Background: a robot's torch flange turns in one thin bearing, and the welding cable runs through its middle. This gear drives the flange and also clamps the bearing's inner ring on it.

Distances run rearward from the inner ring's rear face:
- inner ring: bore 50, 55 mm across its face;
- flange end: Ø50 outside, Ø40 bore, ending at 10.9 mm, with six M2.5 threads on a 45 mm circle;
- pinion: 18 teeth, module 1, 20°, centre distance 48 mm, from 7.5 to 16.5 mm;
- a fixed ring, 62 mm inside, from 0 to 2.3 mm;
- rear lip seal 54 x 62 x 4, from 17.5 to 21.5 mm, which needs a running surface.

Peak torque 22 N m, up to 100 rpm, greased. Keep a 40 mm passage, with no screw head in it. Backlash from this gear: 0.03 mm at most. Yearly need: 400.

Four jobs meet in one ring: drive, centre, clamp and seal. I turn it from 16MnCr5, hob the teeth and case-harden it, then grind the sleeve's bore and end and the seal's track, and lap the teeth with the pinion; a separate clamp ring and seal sleeve would add fits and runout.

The centre distance gives 2 x 48 - 18 = 78 teeth. The face is 8 mm wide, inside the pinion's width, and the teeth are thinned by 0.02 mm. Peak tooth force is 22 / 0.039 = 564 N. It presses the flanks together at about 1,040 MPa, which case-hardened teeth bear and soft ones don't.

A sleeve, bored 50.01 mm, slides over the flange and centres the gear. It is 55 mm across, so it matches the inner ring and passes inside the fixed ring. The sleeve is 11 mm deep against the flange's 10.9 mm, so the screws clamp the bearing before the gap closes.

Six M2.5 screws at about 2 kN each hold 6 x 2,000 x 0.15 x 0.026 = 47 N m by friction on the bearing ring's face. Their heads sit inside a rear collar, clear of the 40 mm passage. The collar's Ø54 outside carries the seal.

The part in FreeCAD (millimetres):

```python
"""J6 wheel. The bearing inner ring's rear face is at z = 76, and rearward is -z."""

import math
import FreeCAD as App
import Part
from FreeCAD import Vector

Z = Vector(0, 0, 1)


class Gear:
    def __init__(self, module, teeth, z0, backlash=0.08):
        self.module = module
        self.teeth = teeth
        self.z0 = z0
        self.backlash = backlash


def ring(z, pcd, count):
    """Points on a bolt circle; they straddle the centre line."""
    turns = [math.radians(180 / count + 360 * k / count) for k in range(count)]
    return [Vector(pcd / 2 * math.cos(a), pcd / 2 * math.sin(a), z) for a in turns]


CLEARANCE = {2.5: 2.9}
LOCATE = 0.01
J6_BEARING_Z = 76
J6_SEAL = (54, 62, 4)
J6_WHEEL = Gear(1, 78, 60, 0.02)
J6_WHEEL_HOLES = ring(J6_WHEEL.z0, 45, 6)
J6_WHEEL_BLANK = [
    (20, 60), (25.1, 60), (25.1, 55), (26.4, 55),
    (J6_SEAL[0] / 2, 56), (J6_SEAL[0] / 2, 60),
    (40, 60), (40, 68), (27.5, 68), (27.5, J6_BEARING_Z),
    (25 + LOCATE / 2, J6_BEARING_Z), (25 + LOCATE / 2, 65), (20, 65),
]  # the rear seal runs on its collar


def drill(shape, points, d, depth):
    tools = [Part.makeCylinder(d / 2, depth + 0.3, p - Z * 0.3) for p in points]
    return shape.cut(tools)


def flank(gear, r):
    """Half the angle that an involute tooth of 20 degrees takes up at the radius r."""
    pitch, pressure = gear.module * gear.teeth / 2, math.radians(20)
    roll = math.acos(min(pitch * math.cos(pressure) / r, 1))
    return (math.pi * gear.module / 2 - gear.backlash) / (2 * pitch) + math.tan(pressure) - pressure - math.tan(roll) + roll


def toothed(gear):
    """The face of a spur gear, with a tooth on +x."""
    pitch = gear.module * gear.teeth / 2
    root, tip = pitch - 1.25 * gear.module, pitch + gear.module
    low = max(pitch * math.cos(math.radians(20)), root + 0.25 * gear.module)
    edges, step = [], 2 * math.pi / gear.teeth
    half = [(root, flank(gear, low) + 0.2 * gear.module / root)]
    half += [(r, flank(gear, r)) for r in (low, (low + tip) / 2, tip)]
    for k in range(gear.teeth):
        spots = [(r, k * step - a) for r, a in half]
        spots += [(r, k * step + a) for r, a in half[::-1]]
        spots.append((root, (k + 1) * step - half[0][1]))
        p = [Vector(r * math.cos(a), r * math.sin(a), 0) for r, a in spots]
        edges += [
            Part.LineSegment(p[0], p[1]).toShape(),
            Part.Arc(p[1], p[2], p[3]).toShape(),
            Part.LineSegment(p[3], p[4]).toShape(),
            Part.Arc(p[4], p[5], p[6]).toShape(),
            Part.LineSegment(p[6], p[7]).toShape(),
            Part.LineSegment(p[7], p[8]).toShape(),
        ]
    return Part.Face(Part.Wire(edges))


def spur_gear(blank, gear):
    """A gear on its turned blank."""
    teeth = toothed(gear).extrude(Z * 200)
    teeth.translate(Z * -100)
    # the blank stands proud of the teeth, so that the gear's outline sets the tips
    tip = gear.module * (gear.teeth / 2 + 1)
    points = [Vector(r + 1 if r >= tip else r, 0, z) for r, z in blank]
    profile = Part.Face(Part.makePolygon(points + points[:1]))
    turned = profile.revolve(Vector(0, 0, 0), Z, 360)
    return turned.common(teeth)


wheel = spur_gear(J6_WHEEL_BLANK, J6_WHEEL)
result = drill(wheel, J6_WHEEL_HOLES, CLEARANCE[2.5], 5)
Part.show(result)
```
